Design the spring catch of a small locket. Datum: body centre on the seam plane; y toward the catch, z toward the lid.

- It is fixed to the back half: through a 0.65 mm hole at the edge of the shell's dome into a notch 0.6 mm wide in a 0.5 mm brass rim just below z = 0. The line of the foot passes y = 11.11, z = -0.5 and rises inward at 70°. Nothing may reach z = 0 there.
- The lid's edge has a groove 1.2 mm wide with its floor at y = 12.32. It ends at a crest at z = 1.25; above that a ramp leans inward at 45°.
- Closing pushes the catch outward 0.16 mm. Shut, it stays pushed 0.04 mm and draws the lid down.
- A thumbnail opens the lid at 3 to 10 N.
- Snags may push it sideways.
- The back's crown lies at z = -2.67; stay above it, so the locket lies flat.
- It touches skin. 10,000 a year.

The trouble is free length. A straight 0.5 mm wire from the rim face to the crest is about 1.25 mm long, and 0.16 mm of bend would overstress it many times over. So the wire goes down outside the shell and round under its edge: a 2.3 mm stem, a bend of 1 mm mean radius and a 1.2 mm foot. That gives about 19 N/mm, so with the push of 0.20 mm chosen below, 3.8 N at the crest and roughly 1,280 MPa inside the bend, which suits 301 stainless spring wire.

The bend clears the crown's level by 0.4 mm. The foot ends 0.1 mm below the rim face and is bedded in soft solder against turning; hard solder would soften the spring.

The knob is headed on the wire and turned, 0.9 mm across, with a domed cap that rides in over the groove and a rounded brim that rests on the ramp. With the brief's push of 0.16 mm, release takes 3.5 to 5.8 N dry, but only about 2.5 N when greasy, below the target. So the bend is closed by 1° more, which leans the stem 19° and sets the free knob 0.04 mm further in, while the foot stays in its place: closing pushes the knob 0.20 mm instead of the brief's 0.16, and shut it stays pushed 0.08 mm instead of 0.04. Forces and stress are a quarter higher for it. I expect release at 3.1 N greasy and 4.4 to 7.3 N dry, and the 1,280 MPa in the bend is under two thirds of the roughly 2,000 MPa at which such wire breaks. Gold plating covers the steel.

The model, in FreeCAD:

```python
"""Catch, unloaded. The origin is on the axis of the stem, level with the brim of the knob, and z runs up the stem.
In the datum of the brief it lies at y = 12.54, z = 1.52, and the stem leans 19 degrees inward toward its top."""

from math import cos, radians, sin, tan
import FreeCAD as App
import Part
from FreeCAD import Vector

CATCH_D, STEM_LEAN = 0.5, 19  # at 18 degrees the knob stands 0.04 mm further out, and a greasy lid opens too easily
KNOB_D, KNOB_EDGE, KNOB_CONE, KNOB_CAP = 0.9, 0.08, 30, 40  # the cone and the cap leave the brim at these angles to the stem
STEM_L, HOOK_R, FOOT_RISE, FOOT_L = 2.3, 1, 70, 1.2  # the foot passes through the shell and stands between the cheeks of a notch in the rim
HOOK_ANGLE = STEM_LEAN + 90 + FOOT_RISE
BRIM_R = KNOB_D / 2 - KNOB_EDGE


def polar(center, radius, angle):
    """The point at this distance and angle from the centre, in the YZ plane."""
    return center + Vector(0, radius * cos(radians(angle)), radius * sin(radians(angle)))


def knob_section():
    """Half the section of the knob: cone, brim and cap; the origin is level with the brim."""
    brim = Vector(0, BRIM_R, 0)
    brim_start = polar(brim, KNOB_EDGE, -KNOB_CONE)
    brim_end = polar(brim, KNOB_EDGE, KNOB_CAP)
    cone_end = Vector(0, CATCH_D / 2, brim_start.z - (brim_start.y - CATCH_D / 2) / tan(radians(KNOB_CONE)))
    cap = Vector(0, 0, -BRIM_R * tan(radians(KNOB_CAP)))
    cap_r = BRIM_R / cos(radians(KNOB_CAP)) + KNOB_EDGE
    top = Vector(0, 0, cap.z + cap_r)
    bottom = Vector(0, 0, cone_end.z)
    return Part.Face(Part.Wire([
        Part.Arc(brim_start, polar(brim, KNOB_EDGE, (KNOB_CAP - KNOB_CONE) / 2), brim_end).toShape(),
        Part.Arc(brim_end, polar(cap, cap_r, (KNOB_CAP + 90) / 2), top).toShape(),
        Part.LineSegment(top, bottom).toShape(),
        Part.LineSegment(bottom, cone_end).toShape(),
        Part.LineSegment(cone_end, brim_start).toShape(),
    ]))


stem_end = Vector(0, 0, -STEM_L)
hook = Vector(0, -HOOK_R, -STEM_L)
hook_end = polar(hook, HOOK_R, -HOOK_ANGLE)
path = Part.Wire([
    Part.LineSegment(Vector(0, 0, 0), stem_end).toShape(),
    Part.Arc(stem_end, polar(hook, HOOK_R, -HOOK_ANGLE / 2), hook_end).toShape(),
    Part.LineSegment(hook_end, polar(hook_end, FOOT_L, -90 - HOOK_ANGLE)).toShape(),
])

catch = path.makePipeShell([Part.Wire(Part.makeCircle(CATCH_D / 2))], True, False)
knob = knob_section().revolve(Vector(0, 0, 0), Vector(0, 0, 1), 360)

result = catch.fuse(knob)
Part.show(result)
```
